Design the lower body of a plug-in sensor for an air clamp. Datum: the clamp housing's top face and rear face; x forward, depths downward.

The housing has a window 12.2 mm wide, open at the rear and 20.5 mm long. Ahead of it a tunnel of the same width runs on to x = 90, its roof 2.8 mm down as far as x = 34 and 5.6 mm from there on. Steel targets pass 13.5 mm down. Behind the rear face is a slot 19 mm wide, 8.5 mm long and 13 mm deep with 3.2 mm corner radii. Behind the slot lies the cylinder, its top also 13 mm down. The sensor drops in at the rear and slides forward.

It carries a board 85.2 x 9 x 1 mm with switches 4.7 mm high under it, facing the targets; a lamp board 20 x 14.4 x 0.8 mm on top; a four-pin header between them at x = 6; and an M12 plug with an 8 mm neck and 9 mm square flange, its axis 1.2 mm above the top face and its shoulder at x = -9. A cover fits over it, 31.2 mm wide inside to x = 10.1, then 16.2 mm to x = 20.5. Two M4 screws beside the narrow part, at x = 17 and 13 mm to each side of the middle, hold the cover to the housing. Everything gets potted. Spatter and dust outside; 1,500 a year.

Three shapes are joined in one moulding. A 1.2 mm plate lies on the housing and closes the cover. A hollow block behind the rear face, 18.9 mm wide, holds the plug's lower half and fills the slot. A trough 12 mm wide goes down through the window and forward as a tongue to x = 87.

The tongue is open below. Its roof is 5.8 mm under the top face and its rim 12.9 mm, which leaves 5.9 mm inside for board and switches and 0.6 mm over the targets. Potted upside down, the trough is its own mould for the resin.

A window in the plate lets the header's pins through. Two posts 1 mm high, with 1.4 mm pegs, lift and locate the lamp board and then the cover.

Milling this many thin walls and pegs would take long on every piece, so the base is moulded. PBT with 30 percent glass keeps the long tongue stiff at walls of 1.2 mm. The sides have 0.6 degree of draft.

The model, in FreeCAD:

```python
"""Sensor base. X runs forward, with the housing's rear face at -110. Z runs up from the plate's top, on the plug's axis, 1.2 above the housing's top face.
TOP_Y, SENSOR_ROOF and TROUGH_TOP are heights in the clamp's own frame, where that top face is at 62."""

import FreeCAD as App
import Part
from FreeCAD import Vector
from math import radians, tan

FORE = Vector(1, 0, 0)
REAR_X = -110
TOP_Y = 62
SENSOR_ROOM = 6.1
ROOM_R = 3.2
WINDOW_X = -89.5
SENSOR_ROOF = 56.4
SADDLE_W = 19  # way out for the sensor, filled by the plug's cradle
HEAD_X = (-119, -88)
HEAD_W = 33
HEAD_NOTCH = (-99, 9)
HEAD_WALL = 1.5
BASE_T = 1.2
SKIRT_T = 0.9
GLUE = 0.1
BASE_DRAFT = 0.6
PLUG_NECK = 8
HEAD_Y = TOP_Y + BASE_T
CRADLE_W, CRADLE_H, TROUGH_W, TROUGH_END, TROUGH_TOP = SADDLE_W - 0.1, 14.1, 2 * SENSOR_ROOM - 0.2, -23, SENSOR_ROOF - 0.2
LAMP_BOARD_T = 0.8
POST_H = 1
POST_D = 3.2
PEG_D = 1.4
POSTS = [(-107.5, 5.1), (-92.4, -5.1)]
BASE_WINDOW = (-105.5, -94, 7.4)


def outline(corners):
    """A closed polygon through 3D points."""
    return Part.makePolygon([*corners, corners[0]])


def window(x0, x1, y0, y1, z=0):
    return outline([Vector(x, y, z) for x, y in ((x0, y0), (x1, y0), (x1, y1), (x0, y1))])


def plug_neck():
    return Part.makeCylinder(PLUG_NECK / 2, HEAD_WALL + 2, Vector(HEAD_X[0] - 1, 0, 0), FORE)


def head_plan(wall, front):
    """The head's outline less a wall, drawn in beside the two screws."""
    w, step, neck = HEAD_W / 2 - wall, HEAD_NOTCH[0] - wall, HEAD_NOTCH[1] - wall
    side = [(HEAD_X[0] + wall, w), (step, w), (step, neck), (front, neck)]
    return Part.Face(outline([Vector(x, y, 0) for x, y in side + [(x, -y) for x, y in reversed(side)]]))


def cradle(wall=0):
    """Holds the plug, fills the slot behind the housing and lies on the housing's rear face round its window; with a wall, its hollow"""
    w, h = CRADLE_W / 2 - wall, CRADLE_H - wall
    x0, x1, lean = HEAD_X[0] + wall, REAR_X - wall, h * tan(radians(BASE_DRAFT))
    top = window(x0, x1, -w, w)
    bottom = window(x0 + lean, x1 - lean, -w + lean, w - lean, -h)
    block = Part.makeLoft([top, bottom], True, True)
    long_edges = [e for e in block.Edges if abs(e.CenterOfMass.z + h) < 0.01 and abs(e.CenterOfMass.y) > 1]
    return block.makeFillet(ROOM_R - wall, long_edges)


def trough(wall=0):
    """The well in the housing's window and the tongue under its roof; with a wall, their hollow, which is open below"""
    slope, top, roof = tan(radians(BASE_DRAFT)), -wall, TROUGH_TOP - HEAD_Y - wall
    lean, well, end, w = CRADLE_H * slope, WINDOW_X - GLUE - wall, TROUGH_END - wall, TROUGH_W / 2 - wall
    short = end - (CRADLE_H + roof) * slope
    side = [(REAR_X - lean, -CRADLE_H), (end if wall else short, -CRADLE_H), (short if wall else end, roof), (well, roof), (well - (top - roof) * slope, top), (REAR_X + top * slope, top)]
    above, below = (w - lean, w) if wall else (w, w - lean)
    section = [(-below, -CRADLE_H), (below, -CRADLE_H), (above, 0), (-above, 0)]
    block = Part.Face(outline([Vector(x, -TROUGH_W, z) for x, z in side])).extrude(Vector(0, 2 * TROUGH_W, 0))
    return block.common(Part.Face(outline([Vector(0, y, z) for y, z in section])).extrude(FORE * HEAD_X[0]))


base = head_plan(SKIRT_T + GLUE, WINDOW_X - 2 * GLUE).extrude(Vector(0, 0, -BASE_T))
base = base.fuse([cradle(), trough()]).removeSplitter()
base = base.cut([cradle(HEAD_WALL), trough(BASE_T)])

opening = Part.makeBox(BASE_WINDOW[1] - BASE_WINDOW[0], BASE_WINDOW[2], BASE_T, Vector(BASE_WINDOW[0], -BASE_WINDOW[2] / 2, -BASE_T))
opening = opening.makeFillet(0.6, [e for e in opening.Edges if abs(e.CenterOfMass.z + BASE_T / 2) < 0.01])
base = base.cut(opening)

for x, y in POSTS:
    post = Part.makeCylinder(POST_D / 2 - 0.3, POST_H, Vector(x, y, 0))
    peg = Part.makeCylinder(PEG_D / 2, POST_H + LAMP_BOARD_T + 1.5, Vector(x, y, 0))
    base = base.fuse([post, peg])
base = base.removeSplitter().cut(plug_neck())

result = base.removeSplitter()
Part.show(result)
```
